Between the upper rotor discs of our vacuum pump stand three fixed bladed discs, which pass the gas down to the next stage. They go in after the rotor is finished, so each is made as two halves. Design one half; we need 9,000 a year.

Take the top of the rotor disc below as zero. The disc above starts at 8 mm. Both are 150 mm across, on a 44 mm hub, or 56 mm under the top disc. The upper one's blades start at 70 mm across, or 58 mm on the top disc. The rotor turns clockwise, seen from above, and its blades rise in that direction, at 28°, 34° or 42°.

The outer edge rests at 1 mm on a flat ring, 152 to 160 mm across. A second ring presses on it from above with 110 N, inside a skirt of 160.16 mm bore.

The parts work in high vacuum. Air is let in slowly, through two 1.5 mm holes.

At 9,000 a year, milling blades into each half would cost too much. One die stamps, lances and bends them from 0.76 mm aluminium 5052-H32, which takes a bend with an inside radius of one sheet thickness.

Each half has 20 blades at 33°, rising against the rotor's turning so that they send the gas on downward. They reach from 70 to 149 mm across. At the rim they stand about 5.1 mm high, which leaves 1 mm to the disc below and about 1.9 mm to the one above. 

The blades hang on radial webs, 1.4 mm wide at the root and 2.2 mm at the rim. The two along the straight edges are 1.2 mm wide at the root, and 1.9 and 2.7 mm at the rim. An inner ring, 4 mm wide, ties the webs together. Its 60 mm bore clears the widest hub by 2 mm.

The rim is 159.8 mm across, so it drops into the skirt. The straight edges stop 0.1 mm short of the centre line, so two halves never push each other apart.

The model, in CadQuery:

```python
"""One half of the upper stator. z = 0 is the underside of its sheet, 1 mm above the top of the rotor disc below."""

import math
import cadquery as cq

STATORS = {"lower": (3.5, 20, 18, 54), "middle": (4.5, 18, 22, 46), "upper": (6, 20, 33, 34)}  # room in height between the 1 mm gaps to the discs, blades in a half, slope, root radius
SHEET, BLADE_WEB, BLADE_NECK, BLADE_SLIT, BLADE_END, STATOR_RING = 0.76, 1.4, 2.2, 1, 74.5, 4  # each web widens to its neck at the rim
NEST_D = 160


def stator_blade(kind):
    """One blade in the flat, beside a web along x: the pitch, its window, its tab and the length of its bend."""
    height, blades, slope, root = STATORS[kind]
    pitch = 178 / blades

    def outline(margin):
        start, end, a = root + margin, BLADE_END + BLADE_SLIT - margin, math.radians(pitch)
        far = [(x, x * math.tan(a) - (web - BLADE_WEB / 2 + margin) / math.cos(a)) for x, web in ((end, BLADE_NECK), (start, BLADE_WEB))]
        return [(end, BLADE_WEB / 2), *far, (start, BLADE_WEB / 2)]

    return pitch, outline(0), outline(BLADE_SLIT), math.radians(slope) * 1.38 * SHEET


kind = "upper"

height, blades, slope, root = STATORS[kind]
pitch, window, tab, bend = stator_blade(kind)
hinge = (0, BLADE_WEB / 2, 2 * SHEET), (1, BLADE_WEB / 2, 2 * SHEET)
leaf = (
    cq.Workplane("XY")
    .polyline([(x, max(y - bend, BLADE_WEB / 2)) for x, y in tab])
    .close()
    .extrude(SHEET)
    .rotate(*hinge, slope)
)
blade = (
    cq.Workplane("XZ", origin=(0, BLADE_WEB / 2, 0))
    .moveTo(tab[-1][0], 0)
    .lineTo(tab[0][0], 0)
    .lineTo(tab[0][0], SHEET)
    .lineTo(tab[-1][0], SHEET)
    .close()
    .revolve(slope, (0, 2 * SHEET), (1, 2 * SHEET))
    .union(leaf)
)
opening = cq.Workplane("XY").polyline(window).close().extrude(SHEET)


def around(part):
    """The part repeated at each blade of the half."""
    shape = part.val()
    return (
        cq.Workplane("XY")
        .polarArray(0, 1, pitch, blades, fill=False)
        .eachpoint(lambda loc: shape.moved(loc), True)
    )


half = (
    cq.Workplane("XY")
    .circle(NEST_D / 2 - 0.1)
    .circle(root - STATOR_RING)
    .extrude(SHEET)
    .intersect(
        cq.Workplane("XY", origin=(0, 0.1, 0)).box(2 * NEST_D, NEST_D, SHEET, centered=(True, False, False))
    )
    .cut(around(opening))
    .union(around(blade))
)

result = half
```
